A robot joint's plastic cap sits on the slanted rim of its metal housing, and the gap between them must keep out coolant mist and chips.

- The housing is a Ø120 barrel, cut off at 24° to square. The rim is machined flat.
- The cap's edge stops 1.3 mm above the rim. That edge is 1.7 mm wide, and its outside lies 0 to 0.6 mm inside the barrel's skin.
- Inside the rim stands a lip that centres the cap. At its foot is a groove, 2 mm high, with its floor 3.4 mm inside the skin.
- Only three M3 screws pull the cap down, so it must take little force.
- When the cap is lifted for service, the seal should stay on the housing.
- Annual quantity 4,000.

A soft seal is needed, since three small screws would bow a plastic cap over hard rubber. Closed-cell foam compresses easily and takes up no water. Cut from sheet on a steel-rule die, it lies flat on the slanted rim.

A round barrel cut at 24° gives an ellipse, so the gasket is one too: about 130.3 x 119 mm outside and 123.9 x 113.2 mm inside. The outside stays 0.5 mm within the skin, where it can't be picked at.

The inner edge reaches the groove's floor. The lip above then holds the gasket down when the cap comes off.

The foam is 2 mm thick when free, which fills the groove's height, and the cap squeezes it to 1.3 mm, by a third. The cap's edge bears on at least 1.2 mm of its width all round.

The part in build123d (millimetres):

```python
"""Large cap gasket. Closed-cell foam that lies flat on the slanted rim; drawn free, so the cap squeezes it by a third."""

import math
from types import SimpleNamespace as Sizes
from build123d import *

GASKET = 2
GASKET_INSET = 0.5
GASKET_ROOT = 3.4
GEAR_FACE = 4
PLATE = 3
CUP_FLANGE = 4
CUP_FLOOR = 6
BEARING_WIDTH = 7
CAM_FROM = 8
STAR = 1.9
CLUTCH_ROOM = 2.7
CLUTCH_WASHER = 0.76
CLUTCH_FLOAT = 0.4
MOTOR_RING, JOINT_RING, ENCODER_GAP = 2, 5.5, 1.45  # widths of the encoder rings; ring to board, the 0.9 reader chip included
POST = 13
BOARD = 1.6
EYE_DROP = 3
EYE_WALL = 1.6
CAP_POST = 6
ARM_KIT = Sizes(name="Arm", tube=9, tube_bore=7.5, tube_end=8.5, bore=9.75, journal=15, shoulder=16.5, bearing=21, races=(17.1, 18.9), track=14, seal=19, seal_width=5, sleeve=10, tube_seal=13,
                cam=13, hub=10, key=(3, 8), nut=17, wave=(17.5, 0.5), flats=13, star=(17.6, 20.6), collar=23.8, ring_bore=11, ring=17.25, reader=13.5,
                post=31, board=41.5, plug=34, bridge=27.5, notch=33, lead_notch=27, lead_hole=7, bundle=5.2)


def drive(**given):
    """A joint size: the given sizes, and the levels along its axis that follow from them."""
    j = Sizes(**given)
    j.brim = GEAR_FACE + j.gear_length
    j.ledge = j.brim + PLATE + CUP_FLANGE
    j.front_bearing = j.brim + 1
    j.stack_from = j.front_bearing + BEARING_WIDTH + 4
    j.stack_to = j.stack_from + j.stack
    j.floor = j.stack_to + j.winding + 1
    j.back = j.floor + CUP_FLOOR
    j.board = j.back + POST
    j.star = j.floor + BEARING_WIDTH + CLUTCH_ROOM + CLUTCH_WASHER
    j.flats = j.star - CLUTCH_WASHER - CLUTCH_FLOAT - 0.1
    j.collar_floor = j.star - CLUTCH_FLOAT - 0.5
    j.nut = j.star + STAR + CLUTCH_WASHER
    j.motor_ring = j.board - ENCODER_GAP - MOTOR_RING
    j.joint_ring = j.board + BOARD + ENCODER_GAP
    j.tube_to = j.joint_ring + JOINT_RING
    j.eye = j.board + BOARD + j.rise + EYE_WALL
    j.bracket = j.board + BOARD + j.rise + EYE_DROP
    j.cap_seat = j.eye + CAP_POST
    j.hub_from = CAM_FROM + j.cam_width
    j.hub_to = j.hub_from + j.kit.hub
    j.track = j.hub_to + 2.5 * (j.kit.track - j.kit.cam)  # the end of the seal's lead-in
    return j


LARGE = drive(name="Large", shell="Large", r=60, cross=65, neck=73, neck_r=60, blend=(6, 1, 90), rim=40, slant=24, top=73, top_tilt=8, top_r=46, top_shift=3, bevel=42,
              size=25, ratio=120, gear=55, gear_length=34, gear_circle=51, gear_screws=(12, 4, 40), ring_from=14, spline=42.5, spline_length=13.5, pilot=33.5, flex=31.5, flex_pilot=43,
              out_circle=38.5, out_screws=(16, 4, 12), cam_width=9, brim_seal=(91.7, 1.8), pilot_seal=1.2, ledge_depth=10,
              stator=42.5, air=31.5, rotor=25.5, stack=23, winding=5.5, bare=2.2, cup=46.5, leads=36.5, clutch=(0.5, 3, 4), clutch_load=256, rise=20, kit=ARM_KIT)


def cos(angle):
    return math.cos(math.radians(angle))


def gasket_outline(j, inset):
    with BuildSketch() as oval:
        Ellipse((j.r - inset) / cos(j.slant), j.r - inset)
    return oval.sketch


j = LARGE

with BuildPart() as gasket:
    extrude(gasket_outline(j, GASKET_INSET), GASKET)
    extrude(gasket_outline(j, GASKET_ROOT), GASKET, mode=Mode.SUBTRACT)

result = gasket.part
```
